A robot's rear cover, about 2 kg of 3 mm ASA, slides on from behind along the edges of a 6 mm plate. It needs a runner inside each side wall, 800 a year, that guides it and locks its front end. Datum: the plate's upper edge, level with the mouth of a socket fixed on the plate. The cover's inner face is 17.6 mm outside the edge at that height and leans inward by 5 degrees going up. The socket is a 6.5 mm hole, 18 mm deep, with a 12 mm countersink, facing rearward, 5.6 mm outside the edge and 12 mm up. A 6 mm pin on the runner must find it. Behind the mouth the edge runs straight for 452 mm. Electrical units begin 21 mm inside the edge, and from 27 mm up they reach to 6 mm inside it. A knock may press the wall inward with 200 N.

A constant section does the guiding, so the runner is sawn from a machined strip of ASA, the cover's own material, which bonds well to it. The outer face is bevelled by 5 degrees to lie flat on the wall.

The runner rests on the plate with 18 mm of its width and is 24 mm high, under the overhanging units. A lip, 16 mm wide, hangs down beside the plate's edge with 1.6 mm of play. The countersink catches a pin that is up to 3 mm off, so the lip always steers it in. A 200 N knock at the front end lands on the pin, which has 0.25 mm of play in the socket. It bears 5.75 mm out from the runner, behind the countersink, and presses the ASA at its hole's mouth with 200 / (6 x 14) x (4 + 6 x 5.75 / 14) = 15 MPa, where ASA yields at about 40. Further back, once the wall has given 1.6 mm, the lip meets the plate's edge. The pin holds the front end off, so only a short stretch of the lip touches: on 10 mm of its length, the knock is 200 / (6 x 10) = 3.3 MPa.

At 440 mm long, the runner keeps the cover straight as it slides, and ends 3 mm short of the socket. The pin is glued 14 mm deep into a 6.1 mm hole. Both ends are drilled, so the same piece serves left and right.

The part in build123d (millimetres):

```python
"""Cover block.

The origin is on the wall's inner face, level with the plate's upper face and midway along the runner:
17.6 mm outside the plate's edge and 223 mm behind the socket's mouth. y points outward, z up.
"""

import math
from build123d import *

DRAFT = 5
HOOD_Y = 285
COVER_Y = 287
TOP_T = 6
COVER_BLOCK = (440, 36)
BLOCK_H = 24
REBATE = 16
PIN_INSET = 10
PIN_SEAT = 14
SIDES = (-1, 1)  # the runner's two ends


def slope(angle):
    return math.tan(math.radians(angle))


def facing(at, normal, x_dir=None):
    return Plane(origin=at, z_dir=normal, x_dir=x_dir).location


def outline(corners, inset=0):
    """A face through corners (x, y) or (x, y, radius)."""
    with BuildSketch() as sketch:
        Polygon(*[c[:2] for c in corners], align=None)
        for x, y, *radius in corners:
            if radius:
                fillet(sketch.vertices().sort_by_distance((x, y, 0))[0], radius[0])
        if inset:
            offset(amount=-inset)
    face = sketch.face()
    return face if face.normal_at().Z > 0 else -face


def turned(profile):
    """A solid of revolution about z, from corners (r, z) or (r, z, radius)."""
    return Solid.revolve(Plane.XZ * outline(profile), 360, Axis.Z)


def block_section(width):
    """Of a strip that is bonded to a shell's drafted wall, and lies on the top plate."""
    return [(0, 0), (-BLOCK_H * slope(DRAFT), BLOCK_H), (-width, BLOCK_H), (-width, 0)]


def runner_section(width):
    """The same, with a lip that hangs down beside the top plate's edge."""
    return [(TOP_T * slope(DRAFT), -TOP_T), *block_section(width)[1:], (-REBATE, 0), (-REBATE, -TOP_T)]


def block_ends(length, inset):
    return [facing((end * length / 2, -inset, BLOCK_H / 2), (end, 0, 0)) for end in SIDES]


def drilled(d, depth):
    return turned([(0, 0), (d / 2, 0), (d / 2, -depth), (0, -depth - d / 2 * slope(31))])


COVER_BLOCK_ENDS = block_ends(COVER_BLOCK[0], PIN_INSET + COVER_Y - HOOD_Y)
PIN_HOLE = (6.1, PIN_SEAT)

with BuildPart() as block:
    extrude(Plane.YZ * outline(runner_section(COVER_BLOCK[1])), amount=COVER_BLOCK[0] / 2, both=True)
    with Locations(*COVER_BLOCK_ENDS):
        add(drilled(*PIN_HOLE), mode=Mode.SUBTRACT)

result = block.part
```
